A centrifuge's speed and time are set with a ring that turns round a display which stands still.

Distances run forward from the face of the knob's circuit board.

- Encoder dial: 19.5 mm across with two flats 18.3 mm apart, from 4.6 to 8.5 mm. It carries the ring; its detent takes 15 N mm. A fixed sleeve inside it, 16.6 mm across, also ends at 8.5 mm.
- Housing boss: bore 27.2 mm; front face at 21.5 mm, 31.7 mm across.
- Display: a cup 27.6 mm across starts at 24.2 mm. Its window, 28.6 mm across, ends at 30.2 mm. A stem, 15.1 mm across at the cup, runs back through the encoder. Pressing moves all this back by up to 0.8 mm, and it must not touch the ring.
- The display goes in after the ring and must then keep it from being pulled off.
- Used with gloves and wiped with 70% ethanol.
- 10,000 a year.

Gloved fingers need a good diameter, so the grip is 31.6 mm across, flush with the housing's boss, and stands 8.3 mm proud of the seam. The 15 N mm detent then takes 15 / 15.8 = 0.95 N at the rim.

At the rear a sleeve grips 2.9 mm of the encoder's dial, 0.045 mm tight a side, and two inner flats key it. A shoulder sets its depth. The shoulder's opening is 17.8 mm, so it lands on the turning dial and clears the fixed 16.6 mm sleeve.

The neck runs in the boss with about 0.2 mm of play a side, which takes a sideways push off the encoder. A gap of 0.4 mm keeps the grip from rubbing on the boss.

Inside the grip, a floor with a 24 mm opening lies 1.1 mm behind the display's cup. The wider cup holds the ring in, and its 0.8 mm press never reaches the floor.

The ring is injection moulded in ABS with walls of about 1.4 mm, and rounded bends between sleeve and neck.

The model, in CadQuery:

```python
"""Knob ring."""

import cadquery as cq

WALL = 2
CORNER_R = WALL / 2  # inner radius of the bends between sleeve and neck; WALL is the housing's, KNOB_WALL the ring's
KNOB_D = 31.6
KNOB_BORE = 27.2
KNOB_WALL = 1.4
KNOB_SEAM = 21.7
KNOB_GAP = 0.4
KNOB_FACE = 30.2
WINDOW_D = 28.6
ENCODER_H = 4.5
DIAL_D = 19.5
DIAL_FLATS = 18.3
DIAL_H = 4
DIAL_GRIP = 3.5


def turned(*corners):
    """A solid of revolution about z through (radius, z) corners; a third number rounds that corner."""
    points = [c[:2] for c in corners]
    profile = cq.Sketch().polygon(points + points[:1])
    for r, z, radius in (c for c in corners if len(c) == 3):
        profile = profile.reset().vertices(cq.selectors.NearestToPointSelector((r, z, 0))).fillet(radius)
    return cq.Workplane("XZ").placeSketch(profile.reset()).revolve(360, (0, 0, 0), (0, 1, 0))


def make_knob_ring():
    """Its shoulder lands on the encoder's dial, to which two flats key it; its neck runs in the housing's boss, and the display's cup keeps it captive."""
    r, neck, sleeve, seat, seam = KNOB_D / 2, KNOB_BORE / 2 - 0.2, DIAL_D / 2 + KNOB_WALL, ENCODER_H + DIAL_H, KNOB_SEAM + KNOB_GAP / 2
    bore, mouth, start = DIAL_D / 2 - 0.045, WINDOW_D / 2 + 0.2, seat - DIAL_GRIP
    inner, outer = CORNER_R, CORNER_R + KNOB_WALL
    ring = turned((bore, start + 0.6), (bore + 0.5, start), (sleeve, start), (sleeve + 0.15, 14, inner), (neck - 0.06, 16, outer), (neck, seam), (r, seam), (r - 0.15, KNOB_FACE, 0.6),
                  (mouth, KNOB_FACE), (mouth - 0.07, seam + 1.2), (neck - KNOB_WALL, seam + 1.2), (neck - 1.5, 16.8, inner), (bore + 0.15, 14.8, outer), (bore + 0.05, seat + 1.2),
                  (bore - 0.8, seat + 1.2), (bore - 0.8, seat), (bore, seat))
    flat = (
        cq.Workplane("YZ")
        .polyline([(DIAL_FLATS / 2, seat), (DIAL_FLATS / 2, start + 1.2), (bore + 0.1, start + 0.6), (bore + 0.1, seat)])
        .close()
        .extrude(3.5, both=True)
    )
    return ring.union(flat).union(flat.mirror("XZ"))


result = make_knob_ring()
```
